A robot arm swings about a vertical shaft, driven directly by a motor on that shaft. Datum: underside of the lower bearing, z up.
- Angle sensor: 8 mm bore, z = -20 to -4.
- Bearings 15 x 28 x 7 mm at z = 0 to 7 and 57 to 64, inner rings tight on the shaft.
- Motor rotor: 20 mm bore with a 3 x 3 x 10 mm key, z = 22.5 to 44.5, fitted from above. The motor works over a limited angle, so the key sits a quarter turn from the hub's set screws.
- Arm hub: 15 mm bore, z = 73 to 111, with set screws at z = 84 and 98 and an M5 screw from above that reaches 6 mm into the shaft.
- Peak torque 1 N m. Bending up to 36 N m at the upper bearing.
- Hub and bearings must run true. Indoors. Six a year.

Bending decides this shaft, not torque. At the upper bearing, 36 N m on the 14.96 mm section gives 110 MPa, and at most about 125 at the flat for the set screws; 420 stainless steel carries that. The key sees only 1 N m / 10 mm = 100 N.

The shaft is turned from bar, 131 mm long, and its diameters follow the order of fitting. The rotor slides down over everything above it onto a 19.95 mm seat and rests on a 24 mm flange. Shoulders of 18.5 mm locate both bearings.

The bearing seats are 15.01 mm for a tight fit, and the hub seat is 14.96 so that the hub slides on. I have both bearing seats and the hub seat ground in one holding, since the bearings set the axis and a hub seat out of line with them would tilt the arm.

A flat 1 mm deep takes both set screws, so their marks never jam the hub. The keyway is 1.8 mm deep.

The model, in FreeCAD:

```python
"""Shoulder shaft, z up; the underside of the lower bearing is at z = 47."""

import math
import FreeCAD as App
import Part
from FreeCAD import Vector

PITCH = {2.5: 0.45, 3: 0.5, 4: 0.7, 5: 0.8, 6: 1, 8: 1.25, 10: 1, 16: 1.5}  # by thread size; this shaft has only M5
END_Z, END_T = 44, 16
LOWER_Z = 101
BIG_MOTOR = dict(length=26, key=90)
ROTOR_BORE = 20
ROTOR_SHORT = 4
ROTOR_KEY, KEY_SUNK = (3, 10), 1.8  # DIN 6885 A
B6902 = (15, 28, 7)
JOURNAL_6902 = 15.01
BEARING_LIP = 3
SHAFT_SHOULDER, SHAFT_FLANGE, STUB_D, HUB_SEAT_D, FLAT_DEPTH = 18.5, 24, 8, 14.96, 1
RVDT_H = 18
HUB_SHAFT_TOP = 158
HUB_SET_Z = (131, 145)
Z = Vector(0, 0, 1)


def polar(r, angle, z=0):
    return Vector(r * math.cos(math.radians(angle)), r * math.sin(math.radians(angle)), z)


def turned(*outline):
    """Revolves (radius, z) corners about z."""
    points = [Vector(r, 0, z) for r, z in outline]
    section = Part.Face(Part.makePolygon(points + points[:1]))
    return section.revolve(Vector(0, 0, 0), Z, 360)


def drill(d, depth):
    return Part.makeCylinder(d / 2, depth, Vector(0, 0, -depth))


def tap(m, depth):
    """A blind thread, drilled three pitches deeper."""
    return [drill(m, depth), drill(round(m - PITCH[m], 2), depth + 3 * PITCH[m])]


BIG_HOUSING_H = LOWER_Z - END_Z - END_T


def stepped(*steps):
    """A shaft from (z, diameter above it) rows and a last z; every step of more than 1 mm in diameter has a 0.3 mm chamfer."""
    outline, before = [(0, steps[0][0])], 0
    for z, d in (*steps[:-1], (steps[-1], 0)):
        c = 0.3 if abs(d - before) > 1 else 0
        if d > before:
            outline += [(before / 2, z), (d / 2 - c, z), (d / 2, z + c)]
        else:
            outline += [(before / 2, z - c), (before / 2 - c, z), (d / 2, z)]
        before = d
    return turned(*dict.fromkeys(outline))


def flat(d, z0, z1):
    """For a set screw, on the -x side."""
    return Part.makeBox(d, d, z1 - z0, Vector(FLAT_DEPTH - d / 2 - d, -d / 2, z0))


Z_BEARINGS = (END_Z + BEARING_LIP, LOWER_Z + BEARING_LIP)
Z_BIG_STATOR = END_Z + END_T + (BIG_HOUSING_H - BIG_MOTOR["length"]) / 2


def rotor_steps(low, high, stator, motor):
    seat = stator + ROTOR_SHORT / 2
    return [
        (low - 0.5, JOURNAL_6902),
        (low + B6902[2], SHAFT_SHOULDER),
        (seat - 3, SHAFT_FLANGE),
        (seat, ROTOR_BORE - 0.05),
        (seat + motor["length"] - ROTOR_SHORT, SHAFT_SHOULDER),
        (high, JOURNAL_6902),
    ]


def key_seat(motor, stator):
    """On the keyway's floor, in the middle of the rotor; y runs along the shaft."""
    way = polar(1, motor["key"])
    floor = polar(ROTOR_BORE / 2 - KEY_SUNK, motor["key"], stator + motor["length"] / 2)
    return App.Placement(floor, App.Rotation(Z.cross(way), Z, way, "ZXY"))


def keyway(motor, stator):
    r = ROTOR_KEY[0] / 2
    end = (ROTOR_KEY[1] + 0.2) / 2
    y = end - r
    outline = Part.Wire([
        Part.LineSegment(Vector(r, -y, 0), Vector(r, y, 0)).toShape(),
        Part.Arc(Vector(r, y, 0), Vector(0, end, 0), Vector(-r, y, 0)).toShape(),
        Part.LineSegment(Vector(-r, y, 0), Vector(-r, -y, 0)).toShape(),
        Part.Arc(Vector(-r, -y, 0), Vector(0, -end, 0), Vector(r, -y, 0)).toShape(),
    ])
    slot = Part.Face(outline).extrude(Vector(0, 0, KEY_SUNK))
    return slot.transformed(key_seat(motor, stator).toMatrix())


shaft = stepped(
    (END_Z - RVDT_H + 1, STUB_D - 0.04),
    *rotor_steps(*Z_BEARINGS, Z_BIG_STATOR, BIG_MOTOR),
    (Z_BEARINGS[1] + B6902[2] + 1, HUB_SEAT_D),
    HUB_SHAFT_TOP,
)
shaft = shaft.cut(flat(B6902[0], HUB_SET_Z[0] - 6, HUB_SET_Z[1] + 4))
shaft = shaft.cut(keyway(BIG_MOTOR, Z_BIG_STATOR))
for hole in tap(5, 9):
    shaft = shaft.cut(hole.translated(Vector(0, 0, HUB_SHAFT_TOP)))

result = shaft
Part.show(result)
```
